- Job: hold the lower of two layers of steel strap still while a toothed wheel drags the upper one over it.
- Sits in a blind bore in the tool's foot, Ø16 and 6.75 mm deep. Datum: the floor of that bore.
- An M4 set screw enters the bore from the side, its axis 3.45 mm above the floor; it is there to secure the piece. The tool's rear guide, held by two M4 screws, covers it.
- A Ø4.5 hole in the middle of the floor gives access from below.
- The strap lies across the top, 8 mm above the floor, and slides on sideways. It is 16 or 19 mm wide.
- The wheel, Ø30 and 14.5 mm wide, presses down with 6 to 10 kN while the strap pulls with 4 kN.
- Only a light spring presses at first, so it must bite at once, on waxed strap too.
- Wears out and is replaced on site. 2,000 a year for new tools, plus spares.

With 4 kN of pull under as little as 6 kN of pressure, the face needs a grip of almost 0.7, far more than smooth steel gives. It also has to bite under a light spring, so I want points and not ridges. V grooves at 1.2 mm pitch, cut both ways, leave pyramids with tips 0.03 mm wide and almost 0.6 mm high.

The body is turned from tool steel O1 to 15.9 mm, an easy fit in the bore, then grooved and hardened. A 1.2 mm chamfer round the top leads the strap on as it slides in sideways.

A flat 5 mm high is cut into the side, 6.8 mm from the axis and level with the set screw. The screw bears on it, so the piece can neither turn nor climb out. With the rear guide taken off and the screw backed off, a punch through the floor's hole drives it out.

CAD program (FreeCAD, mm):

```python
"""Gripper."""

import FreeCAD as App
import Part
from FreeCAD import Vector

FEED_AT = (52, 28)
RUN = 0.05
WHEEL_D = 30
WHEEL_GAP = 0.25
POINT = 0.03
GRIPPER_D, GRIPPER_T, GRIPPER_EDGE, GRIPPER_PITCH, GRIPPER_GROOVES = 16, 8, 1.2, 1.2, 12
GRIPPER_TOOTH = (GRIPPER_PITCH - POINT) / 2
GRIPPER_SEAT = FEED_AT[1] - WHEEL_D / 2 - WHEEL_GAP - GRIPPER_T
GRIPPER_SCREW_Z, GRIPPER_FLAT, GRIPPER_FLAT_W = 8.2, 6.8, 5  # a set screw behind the rear guide bears on a flat; the gripper is punched out through the sole

GRIPPER_KEY = Vector(GRIPPER_FLAT, 0, GRIPPER_SCREW_Z - GRIPPER_SEAT)

gripper = Part.makeCylinder(GRIPPER_D / 2 - RUN, GRIPPER_T)
rim = [edge for edge in gripper.Edges if edge.BoundBox.ZMin > GRIPPER_T / 2]
gripper = gripper.makeChamfer(GRIPPER_EDGE, rim)  # lead-in for the strap

grooves = []
for i in range(GRIPPER_GROOVES):
    x = (i - (GRIPPER_GROOVES - 1) / 2) * GRIPPER_PITCH
    profile = Part.makePolygon([
        Vector(x + GRIPPER_TOOTH, -GRIPPER_D, GRIPPER_T),
        Vector(x, -GRIPPER_D, GRIPPER_T + GRIPPER_TOOTH),
        Vector(x - GRIPPER_TOOTH, -GRIPPER_D, GRIPPER_T),
        Vector(x, -GRIPPER_D, GRIPPER_T - GRIPPER_TOOTH),
        Vector(x + GRIPPER_TOOTH, -GRIPPER_D, GRIPPER_T),
    ])
    grooves.append(Part.Face(profile).extrude(Vector(0, 2 * GRIPPER_D, 0)))
grooves = Part.makeCompound(grooves)
for angle in (0, 90):
    gripper = gripper.cut(grooves.rotated(Vector(0, 0, 0), Vector(0, 0, 1), angle))

key = Part.makeBox(
    GRIPPER_D, GRIPPER_D, GRIPPER_FLAT_W,
    GRIPPER_KEY - Vector(0, GRIPPER_D / 2, GRIPPER_FLAT_W / 2),
)
gripper = gripper.cut(key).removeSplitter()

result = gripper
Part.show(result)
```
